On a stone saw, a sliding steel rail 45 mm thick runs between a flat cheek and the lip of a guide screwed to that cheek. The guide's step is 44.1 mm deep. This part lies between guide and cheek and must bring the room to 45.1, and it must be replaceable as the rail wears thin.

Measured from the head's middle, the rail's edge is at 275 mm. The guides' seats start at 275.05 on one side and 285.55 on the other, and both end at 350. They are 805 mm long. All screws stand at 305: five M16 on one side, six on the other, both rows centred at 128 pitch, each pulling about 80 kN. Two 16 mm pins also stand on the five-screw side, where the six-screw row has its end screws. Grease and some slurry reach it; 400 a year.

The missing room is 45.1 - 44.1 = 1 mm, so this is a strip of 1 mm steel sheet. As the rail wears, a thinner strip goes in and the guides need no machining.

The two screw rows are offset by half a pitch. I put both in one strip: eleven holes, 64 mm apart. The same piece then fits either side, and the pins pass through its end holes.

The strip is 805 mm long and 60 wide. On the six-screw side the guide covers 49.5 mm of that width. Six screws at 80 kN press there on about 37,200 mm², or 13 N/mm², which mild steel takes without creeping.

Centred on the screws, its inner edge lies exactly at the rail's edge. The holes are 17.5 mm, so the fitter pushes the strip up to 0.75 mm outward before tightening. The laser cuts outline and holes together.

CAD program (build123d, mm):

```python
"""Guide shim. Under each guide; a thinner one takes up the wear in the way's thickness."""

from collections import namedtuple
from functools import cache
from build123d import *

SHIM_T = 1
CLEARANCE = {5: 5.5, 6: 6.6, 8: 9, 10: 11, 12: 13.5, 16: 17.5, 20: 22, 24: 26}  # ISO 273 medium
COUNTERBORE = {8: 15, 10: 18, 12: 20, 16: 26, 20: 33}  # for ISO 4762 heads
DOWN = (0, 0, -1)
CHEEK_H = 805
GUIDE_PITCH = 128
GUIDE_SHIM_W = 60
Drilled = namedtuple("Drilled", "kind at along d depth through sunk pitch")


def passing(points, along, thread, depth, sunk=0):
    """Clearance holes for screws; sunk: the depth of their counterbores."""
    return [Drilled("plain", p, along, CLEARANCE[thread], depth, True, sunk, thread) for p in points]


def drill_size(hole):
    """Diameter and depth of the drill that goes first."""
    if hole.kind == "tapped":
        return round(hole.d - hole.pitch + 0.01, 1), hole.depth + (1 if hole.through else 2 * hole.pitch)
    if hole.kind == "reamed":
        return hole.d - 0.25, hole.depth + hole.through
    return hole.d, hole.depth + hole.through


@cache
def hole_shape(hole):
    core, deep = drill_size(hole)
    top, r = (hole.depth + 3 * hole.through), hole.d / 2
    mouth = [(0, -1), (COUNTERBORE[hole.pitch] / 2, -1), (COUNTERBORE[hole.pitch] / 2, hole.sunk), (r, hole.sunk)] if hole.sunk else [(0, -1), (r, -1)]
    drilled = [(core / 2, z) for z in sorted({top, deep})] if core != hole.d else []
    end = [(0, top)] if hole.through else [*drilled, (0, deep + 0.3 * core)]
    return Solid.revolve(Face(Wire.make_polygon([(x, 0, z) for x, z in (*mouth, (r, top), *end)])), 360, Axis.Z)


def drill(*lists):
    """Cuts these holes in the part that is being built."""
    add([hole_shape(h._replace(at=None, along=None)).moved(Plane(h.at, z_dir=h.along).location) for holes in lists for h in holes], mode=Mode.SUBTRACT)


def row_of(count, pitch, middle=0):
    return [middle + (k - (count - 1) / 2) * pitch for k in range(count)]


GUIDE_SIX, GUIDE_FIVE = row_of(6, GUIDE_PITCH, CHEEK_H / 2), row_of(5, GUIDE_PITCH, CHEEK_H / 2)
width = GUIDE_SHIM_W
length = CHEEK_H
thickness = SHIM_T
holes = passing([(0, y - CHEEK_H / 2, SHIM_T) for y in GUIDE_FIVE + GUIDE_SIX], DOWN, 16, SHIM_T)
corner = 0
at = (0, 0)

with BuildPart() as piece:
    with BuildSketch():
        with Locations(at):
            RectangleRounded(width, length, corner) if corner else Rectangle(width, length)
    extrude(amount=thickness)
    drill(holes)

result = piece.part
```
